Wanted: lid and front face for a server power supply's channel-shaped case, inside faces at y ±42.2, top at z 39. In mm, x runs rearward from the front, z up from the underside.

- M3 screws come through the walls at (x, z): in the wall at y −42.2 (4.4, 18.6), (97.5, 33.5); in the wall at y +42.2 (4.4, 33.5), (62.7, 33.5), (162, 33.5).
- Screws from above enter the rear panel at x 191.6, y −38.3 and −6.2, and a heat sink, top z 37.4, at (151.5, 33).
- About 5 l/s of cooling air enters at the front. Below z 10 the front stays open for the connector.
- A bay peg fills y −29.7 to −20.7, back to x 5, down to z 36.5.
- A 40 mm square fan behind x 167.2, centred on y 18.5, reaches z 40.2. The bay's roof is at 40.7 and must not catch it.
- Two earthing bows, 5.6 wide, rise through the lid at x 154–165, y −12.6 and −23.6; their tips bear under it at x 151.

Yearly need: 200,000.

One strip of 0.8 galvanised steel DX51D, bent once at the front edge, makes both lid and front. A progressive die suits the many openings.

Tabs fold back from the front and down from the lid, inside the walls, one at each wall screw. Their holes are drawn into collars, giving 1.8 mm of M3 thread, or 3.6 turns, where the sheet alone gives 1.6.

The front has fifteen openings of 14.4 × 7 with webs of at least 1.6 between them, twice the sheet. About 1480 mm² stays open, so 5 l/s enters at 3.4 m/s. A notch 9.5 wide clears the peg, and the openings beside it are trimmed to keep a 1.7 web.

The roof is cut away over the fan. Just ahead of it a 35 wide ramp rises to z 40.47 and lifts the bay's roof edge over it. The fan's screws leave it 0.15 of play, so its top can stand at z 40.35. A ramp 0.2 lower would lead the fan by only 0.07 even without that play, and the edge could still catch. This one stands 0.12 above the fan at worst and passes 0.23 under the bay's roof.

Between the fan and the wall at y +42.2, the lid ends at x 166.7, level with the fan's opening. A strip of lid left there, 3.1 wide and 26 long, would hang on a neck of 1.2 between that opening and the relief of the tab at x 162. About 1 N at its end would bend it for good, and bent up by 1.7 it would catch the bay's roof. Without it a slot 3.7 wide stays open beside the fan, which would draw air in there instead of through the front. The rear panel's designer is therefore asked for a strip of V0 foam tape, 5 thick, 5 wide and 38 long, upright on the side of the fan's front flange, where the wall squeezes it to 3.7.

A recess 0.8 deep brings the sheet down on to the heat sink, so its screw clamps metal to metal. Two 7 wide windows pass the bows and end at x 153, leaving 2 mm of sheet over their tips.

The part in FreeCAD (millimetres):

```python
"""Cover."""

import math

import FreeCAD as App
import Part
from FreeCAD import Vector

LENGTH, WIDTH, HEIGHT = 196, 86, 39
T, BEND_R = 0.8, 0.8  # galvanised sheet and its inside radius
SIDE = WIDTH / 2
INNER = SIDE - T
EDGE = INNER - 0.1  # edges of cover and panel between the walls
FLAT = INNER - T - BEND_R  # where their bends to the walls begin
BACK = LENGTH - T
RELIEF = 1
THREAD, COLLAR_H = 3, 1  # M3 in drawn collars, 3.6 turns or 0.6 diameters; the screws of case and board carry a locking patch
SINK_D, SINK_HOLE = 5.2, 4.1  # coined countersinks
FRONT_SCREW_X, TAB_SCREW_Z, REAR_SCREW_X = 4.4, 33.5, 191.6
GRILLE_TABS = [(-1, 18.6, 28), (1, TAB_SCREW_Z, 36.4)]  # side, height of the screw, top of the tab
COVER_TABS = [(-1, 97.5), (1, 62.7), (1, 162)]  # side, x
TAB_W, TAB_L = 8, 9
PANEL_SCREWS_Y = [-38.3, -6.2]
GRILLE_Z = 10
VENT_W, VENT_H, VENT_PITCH, VENT_COUNT, VENT_Z, VENT_R = 14.4, 7, (16.1, 8.6), (5, 3), 24.3, 0.8
KEY_Y, KEY_W, KEY_L, KEY_H, KEY_WEB = -25.2, 9.5, 5.2, 2.7, 1.7  # notch that keys the module to its bay
BOWS_Y, BOW_WINDOW, BOW_WINDOW_W = [-12.6, -23.6], (153, 166.8), 7
RECESS_AT, RECESS_L, RECESS_W, RECESS_H = (151.5, 33), 10.4, 10, 0.8
LIP_X, LIP_W, LIP_RISE = 163.3, 35, 1.5  # ramp that leads the bay's roof over the fan, even if the fan sits 0.15 high
FAN_Y = 18.5
FAN_S = 40
FAN_T = 28
FAN_GAP = 0.5
FAN_FRONT = BACK - FAN_T - FAN_GAP
ROOF = HEIGHT - T / 2
NOSE = [(LENGTH, ROOF), (T / 2, ROOF), (T / 2, GRILLE_Z)]
LIP = [(LIP_X - 1, ROOF), (LIP_X, ROOF), (FAN_FRONT, ROOF + LIP_RISE)]

# side, x, z
WALL_SCREWS = ([(side, FRONT_SCREW_X, z) for side, z, _ in GRILLE_TABS]
               + [(side, x, TAB_SCREW_Z) for side, x in COVER_TABS])
ROOF_SCREWS = [(REAR_SCREW_X, y) for y in PANEL_SCREWS_Y]


def bent(points, width):
    """Bent strip, from the three points of its middle line and the vector of its width."""
    start, corner, end = points
    u = (corner - start).normalize()
    v = (end - corner).normalize()
    radius = BEND_R + T / 2
    setback = radius * math.tan(u.getAngle(v) / 2)
    a, b = corner - u * setback, corner + v * setback
    axis = u.cross(v).normalize()
    nu = axis.cross(u) * (T / 2)  # towards the inside of the bend
    nv = axis.cross(v) * (T / 2)
    center = a + axis.cross(u) * radius
    middle = (corner - center).normalize()
    section = [
        Part.LineSegment(start + nu, a + nu),
        Part.Arc(a + nu, center + middle * BEND_R, b + nv),
        Part.LineSegment(b + nv, end + nv),
        Part.LineSegment(end + nv, end - nv),
        Part.LineSegment(end - nv, b - nv),
        Part.Arc(b - nv, center + middle * (BEND_R + T), a - nu),
        Part.LineSegment(a - nu, start - nu),
        Part.LineSegment(start - nu, start + nu),
    ]
    return Part.Face(Part.Wire([curve.toShape() for curve in section])).extrude(width)


def rounded(box, axis, radius):
    """The box with its edges along the axis rounded."""
    edges = [e for e in box.Edges if abs(e.tangentAt(e.FirstParameter).dot(axis)) > 0.5]
    return box.makeFillet(radius, edges)


def make_emboss(length, width, height):
    """A hanging mound with walls at 45 degrees and a flat end of length x width, below a foot of sheet thickness."""
    foot_l, foot_w = length + 2 * height, width + 2 * height
    block = Part.makeBox(foot_l, foot_w, height + T, Vector(-foot_l / 2, -foot_w / 2, -height))
    block = rounded(block, Vector(0, 0, 1), 0.5 + height)
    return block.makeChamfer(height, [e for e in block.Edges if e.BoundBox.ZMax < -height / 2])


cover = bent([Vector(x, -EDGE, z) for x, z in NOSE], Vector(0, 2 * EDGE, 0))

# openings of the roof
bottom = HEIGHT - KEY_H
fan_y = FAN_Y - FAN_S / 2 - FAN_GAP
lip_w = LIP_W + 2 * RELIEF
tab_gap = INNER - FLAT + T / 2
openings = [
    Part.makeBox(LENGTH - FAN_FRONT, SIDE - fan_y, KEY_H, Vector(FAN_FRONT, fan_y, bottom)),  # leaves no strip between fan and wall
    Part.makeBox(FAN_T, lip_w, KEY_H, Vector(LIP[0][0], FAN_Y - lip_w / 2, bottom)),
]
for y in BOWS_Y:
    window = Part.makeBox(BOW_WINDOW[1] - BOW_WINDOW[0], BOW_WINDOW_W, KEY_H,
                          Vector(BOW_WINDOW[0], y - BOW_WINDOW_W / 2, bottom))
    openings.append(rounded(window, Vector(0, 0, 1), 0.5))
for side, x in COVER_TABS:
    openings.append(Part.makeBox(TAB_W + 2 * RELIEF, 2 * tab_gap, KEY_H,
                                 Vector(x - TAB_W / 2 - RELIEF, side * INNER - tab_gap, bottom)))
key = Part.makeBox(2 * KEY_L, KEY_W, KEY_H, Vector(-KEY_L, KEY_Y - KEY_W / 2, bottom))
openings.append(rounded(key, Vector(0, 0, 1), 0.5))
for opening in openings:
    cover = cover.cut(opening)

# vents of the grille, clear of the key
key_web = rounded(
    Part.makeBox(T, KEY_W + 2 * KEY_WEB, 2 * (KEY_H + KEY_WEB),
                 Vector(0, KEY_Y - KEY_W / 2 - KEY_WEB, HEIGHT - KEY_H - KEY_WEB)),
    Vector(1, 0, 0), VENT_R)
for i in range(VENT_COUNT[0]):
    for j in range(VENT_COUNT[1]):
        y = (i - (VENT_COUNT[0] - 1) / 2) * VENT_PITCH[0]
        z = VENT_Z + (j - (VENT_COUNT[1] - 1) / 2) * VENT_PITCH[1]
        vent = Part.makeBox(T, VENT_W, VENT_H, Vector(0, y - VENT_W / 2, z - VENT_H / 2))
        cover = cover.cut(rounded(vent, Vector(1, 0, 0), VENT_R).cut(key_web))

# tabs
for side, _, top in GRILLE_TABS:
    relief = Part.makeBox(T, 2 * tab_gap, HEIGHT, Vector(0, side * INNER - tab_gap, top + RELIEF - HEIGHT))
    tab = bent(
        [Vector(T / 2, side * (FLAT - T / 2), GRILLE_Z),
         Vector(T / 2, side * (INNER - T / 2), GRILLE_Z),
         Vector(TAB_L, side * (INNER - T / 2), GRILLE_Z)],
        Vector(0, 0, top - GRILLE_Z))
    cover = cover.cut(relief).fuse(tab)
for side, x in COVER_TABS:
    tab = bent(
        [Vector(x - TAB_W / 2, side * (FLAT - T / 2), ROOF),
         Vector(x - TAB_W / 2, side * (INNER - T / 2), ROOF),
         Vector(x - TAB_W / 2, side * (INNER - T / 2), HEIGHT - TAB_L)],
        Vector(TAB_W, 0, 0))
    cover = cover.fuse(tab)

cover = cover.fuse(bent([Vector(x, FAN_Y - LIP_W / 2, z) for x, z in LIP], Vector(0, LIP_W, 0)))

# recess
emboss = make_emboss(RECESS_L, RECESS_W, RECESS_H)
cover = cover.fuse(emboss.translated(Vector(*RECESS_AT, HEIGHT - T)))
cover = cover.cut(emboss.translated(Vector(*RECESS_AT, HEIGHT)))

# countersinks
sink_h = (SINK_D - SINK_HOLE) / 2
for x, y, z in [(x, y, HEIGHT) for x, y in ROOF_SCREWS] + [(*RECESS_AT, HEIGHT - RECESS_H)]:
    cover = cover.cut(Part.makeCylinder(SINK_HOLE / 2, KEY_H, Vector(x, y, z - KEY_H)))
    cover = cover.cut(Part.makeCone(SINK_HOLE / 2, SINK_D / 2, sink_h, Vector(x, y, z - sink_h)))

# threaded collars
for side, x, z in WALL_SCREWS:
    wall, inward = Vector(x, side * INNER, z), Vector(0, -side, 0)
    cover = cover.fuse(Part.makeCylinder((THREAD + T) / 2, T + COLLAR_H, wall, inward))
    cover = cover.cut(Part.makeCylinder(THREAD / 2, T + COLLAR_H, wall, inward))

result = cover.removeSplitter()
Part.show(result)
```
